- The job: bring the current from the sunny face of the last solar cell in a row round to the rear, where a 0.8 mm lead is soldered to it.
- Cell: silicon, 6.8 mm wide and 0.3 mm thick. Datum is its centre line on the sunny face, y toward the free edge.
- A wall stands at y 4.25 mm; the cell's edge is at y 3.4 mm and must not be touched by a bend.
- Height over the face: 0.35 mm, in a groove 3 mm wide.
- The lead runs behind the cell, about 1.9 mm behind its face.
- 105 mA; up to 60 °C.
- 40,000 pieces a year.

Only 0.85 mm lies between the cell's edge and the wall, so the conductor must be thin and turn sharply. I take flat copper wire, 1.4 x 0.2 mm, tinned for soldering. It lies across the whole face under the 0.35 mm limit.

Past the edge it turns back by 90 degrees on a 0.4 mm centre-line radius. The bend begins 0.1 mm beyond the silicon. The tab then stands with 0.4 mm to the cell and 0.25 mm to the wall.

It reaches 2.5 mm behind the face, which is 2.2 mm past the back of the cell. The lead at 1.9 mm lies against it there and is soldered on the inner side. One cut and one bend make the piece.

The model, in build123d:

```python
"""End ribbon."""

from build123d import *

CELL_WIDTH = 6.8
RIBBON_WIDTH, RIBBON, RIBBON_BEND = 1.4, 0.2, 0.4
RIBBON_TAB = 2.5


def facing(origin, way):
    return Plane(origin=origin, z_dir=way)


def tab_path():
    """Centre line (y, z) from the face of the last cell round its edge to a solder tab."""
    corner = CELL_WIDTH / 2 + RIBBON_BEND + RIBBON / 2
    return [(-CELL_WIDTH / 2, RIBBON / 2), (corner, RIBBON / 2), (corner, -RIBBON_TAB)]


path = tab_path()

with BuildPart() as strip:
    with BuildLine(Plane.YZ):
        FilletPolyline(*path, radius=RIBBON_BEND)
    with BuildSketch(facing((0, *path[0]), (0, 1, 0))):
        Rectangle(RIBBON, RIBBON_WIDTH)
    sweep()

result = strip.part
```
